Each mower wheel has a motor inside and turns round a fixed axle, which is this part. Four per machine, 200,000 a year.

Measure z outward from the motor's inner end. A two-part clamp grips 12 mm diameter inboard of z = -1, over at least 30 mm; its lower half has a flat 5 mm below the axis. A shaft seal for 15 mm runs at z = 2.6 to 9.6, and a bearing of 15 mm bore sits at 10 to 19. The motor's cast cup has a 16 mm seat from 19 to 29 and must neither turn nor slide. A bearing of 10 mm bore sits from 39 to 44. A 5.5 mm cable enters from the inboard end and must leave sideways near z = 33, on the flat's side. At that inboard end a silicone seal, 8 long and made for a 7 mm bore, keeps water out round the cable.

The wheel pushes up with 275 N at up to z = 80 in a hard landing, and the motor reacts with 7 N m. Mud and water reach the clamp and the seal.

All the fits share one axis, so this is a bar-turned part. Stainless 303 cuts freely and doesn't rust under the seal's lip.

The diameters step up from 12 in the clamp to 15 for seal and bearing and 16 for the cup, and end in a 19 mm collar that the cup sits against. Beyond it the axle steps down to the 10 mm bearing seat, so everything slides on from its own end. The cup's seat is knurled against turning.

A 7 mm bore takes the cable, which leaves through a slot 6 wide and 15 long. The slot starts inside the cup's seat, well away from the highest bending. That is at the clamp's edge: 275 N × 81 mm = 22.3 N m on about 134 mm³, with bore and flat taken off, gives 166 MPa. The milled flat carries the 7 N m, so the clamp needn't hold it by friction alone.

CAD program (build123d, mm):

```python
"""Axle. Hollow for the motor's lead, which leaves through the slot; the flat takes the torque in the clamp.
The cup's seat is knurled, and drawn smooth."""

import math
from build123d import *

Z = Vector(0, 0, 1)


def tan(degrees):
    return math.tan(math.radians(degrees))


def rect(x0, x1, y0, y1, r=0):
    return [(x0, y0, r), (x1, y0, r), (x1, y1, r), (x0, y1, r)]


def outline(corners, z=0, inset=0):
    """A closed wire at height z through corners (x, y) or (x, y, radius), moved inward by inset."""
    if sum(a[0] * b[1] - b[0] * a[1] for a, b in zip(corners, [*corners[1:], corners[0]])) < 0:
        corners = corners[::-1]
    points, bends, edges = [Vector(c[0], c[1], z) for c in corners], [], []
    for k, p in enumerate(points):
        u, v = (p - points[k - 1]).normalized(), (points[(k + 1) % len(points)] - p).normalized()
        turn, middle = math.atan2(u.cross(v).Z, u.dot(v)), Z.cross(u + v).normalized()
        p += middle * (inset / math.cos(turn / 2))
        if len(corners[k]) > 2 and corners[k][2]:
            r = max(corners[k][2] - math.copysign(1, turn) * inset, 0.4)
            reach = r * abs(math.tan(turn / 2))
            bends.append((p - u * reach, p + middle * math.copysign(r / math.cos(turn / 2) - r, turn), p + v * reach))
        else:
            bends.append((p,))
    for bend, following in zip(bends, [*bends[1:], bends[0]]):
        if len(bend) > 1:
            edges.append(Edge.make_three_point_arc(*bend))
        edges.append(Edge.make_line(bend[-1], following[0]))
    return Wire(edges)


def tiers(corners, *levels):
    """A solid through one outline at several levels (z, inset)."""
    return Solid.make_loft([outline(corners, z, inset) for z, inset in levels], ruled=True)


def prism(corners, z0, z1, draft=0, inset=0):
    """The outline at z0, narrowing toward z1 by the draft in degrees."""
    if not draft:
        return Solid.extrude(Face(outline(corners, z0, inset)), Z * (z1 - z0))
    return tiers(corners, (z0, inset), (z1, inset + abs(z1 - z0) * tan(draft)))


def block(x0, x1, y0, y1, z0, z1, draft=0, r=0):
    return prism(rect(x0, x1, y0, y1, r), z0, z1, draft)


def lathe(*profile):
    """The half section (r, z) or (r, z, radius), for a revolve about z."""
    return Plane.XZ * Face(outline(list(profile)))


def cut(solids):
    add(solids, mode=Mode.SUBTRACT)


AXLE_D, AXLE_END, AXLE_FLAT, AXLE_BORE, AXLE_SLOT, SLOT_W = 12, -34, 5, 7, (22.5, 37.5), 6
CUP_Z = 19
COLLAR_Z = 29
TIP_Z = 39
TIP_D = 9.99
NECK_D = 14.99

bore, neck, tip = AXLE_BORE / 2, NECK_D / 2, TIP_D / 2
with BuildPart() as axle:
    revolve(lathe(
        (bore, AXLE_END), (5.5, AXLE_END), (AXLE_D / 2, AXLE_END + 0.5), (AXLE_D / 2, -1), (6.5, -1), (neck, 1.5), (neck, CUP_Z),
        (8, CUP_Z + 0.5), (8, COLLAR_Z), (9.5, COLLAR_Z), (9.5, COLLAR_Z + 2), (6.4, COLLAR_Z + 2), (6.4, TIP_Z), (tip, TIP_Z),
        (tip, TIP_Z + 4.6), (4.6, TIP_Z + 5), (0, TIP_Z + 5), (0, 33.8), (bore, 33.8 - 0.6 * bore),
    ), Axis.Z)
    cut(block(AXLE_FLAT, 9, -9, 9, AXLE_END - 1, -1))  # flat
    with BuildSketch(Plane.YZ.offset(1)):
        with Locations((0, sum(AXLE_SLOT) / 2)):
            SlotOverall(AXLE_SLOT[1] - AXLE_SLOT[0], SLOT_W, rotation=90)
    extrude(amount=10, mode=Mode.SUBTRACT)

result = axle.part
```
